A small camera looks at the shop's ceiling through the plastic roof of the robot. Design what holds the camera and its window.

Datum is the roof's outer face. The roof is 3 mm thick and has a 20.5 mm round hole. The window is a round pane, 20 mm across and 2 mm thick, and should end flush with the roof, so that no water stands on it.

The camera is a 38 × 24 mm board module of 15 g. Its lens is 14 mm in diameter and rises 17 mm from the mounting face. Two 2.9 mm tapping screws hold it, 28 mm apart, one each side of the lens. It must come off from inside, and no fixing may show outside.

We need 100 a year.

It is a small piece with a spigot on one side and tall bosses on the other, and 100 a year don't call for a tool, so I print it in PA12 powder.

A 42 × 28 mm plate, 2 mm thick, is bonded under the roof, so nothing shows outside. From it a 20 mm spigot rises into the roof's hole and stops 2 mm below the outer face. The pane is glued on its end and finishes flush. The spigot also centres the holder while the glue sets.

The lens looks through a 15 mm bore, which leaves a 2.5 mm wide ring to carry the pane.

Two 7 mm bosses put the camera's mounting face 20 mm below the datum. The 17 mm lens then ends 1 mm under the pane, close enough that the bore doesn't crop the view much. Their 2.3 mm pilots are 10 mm deep for the tapping screws.

The model, in FreeCAD:

```python
"""Camera holder. It is bonded under the roof, whose outside is z = 0; its spigot carries the window."""

import FreeCAD as App
import Part
from FreeCAD import Vector

WALL = 3
EYE_D = 20
EYE_BOSS = 20
EYE_SCREW_PITCH = 28
PANE_T = 2
GLUE_LINE = 0.1
TAPPING_PILOT = 2.3

EYE_BOSSES = [Vector(s * EYE_SCREW_PITCH / 2, 0, -EYE_BOSS) for s in (-1, 1)]

under = WALL + GLUE_LINE
length, width = EYE_SCREW_PITCH + 14, EYE_D + 8
plate = Part.makeBox(length, width, PANE_T, Vector(-length / 2, -width / 2, -under - PANE_T))
corners = [e for e in plate.Edges if e.BoundBox.ZLength > PANE_T / 2]
plate = plate.makeFillet(5, corners)

spigot = Part.makeCylinder(EYE_D / 2, PANE_T, Vector(0, 0, -2 * PANE_T))
bore = Part.makeCylinder(EYE_D / 2 - 2.5, EYE_BOSS, Vector(0, 0, -EYE_BOSS))
holder = plate.fuse(spigot).cut(bore)

bosses = [Part.makeCylinder(3.5, EYE_BOSS - under, at) for at in EYE_BOSSES]
pilots = [Part.makeCylinder(TAPPING_PILOT / 2, 10, at) for at in EYE_BOSSES]
holder = holder.multiFuse(bosses).removeSplitter().cut(pilots)

result = holder
Part.show(result)
```
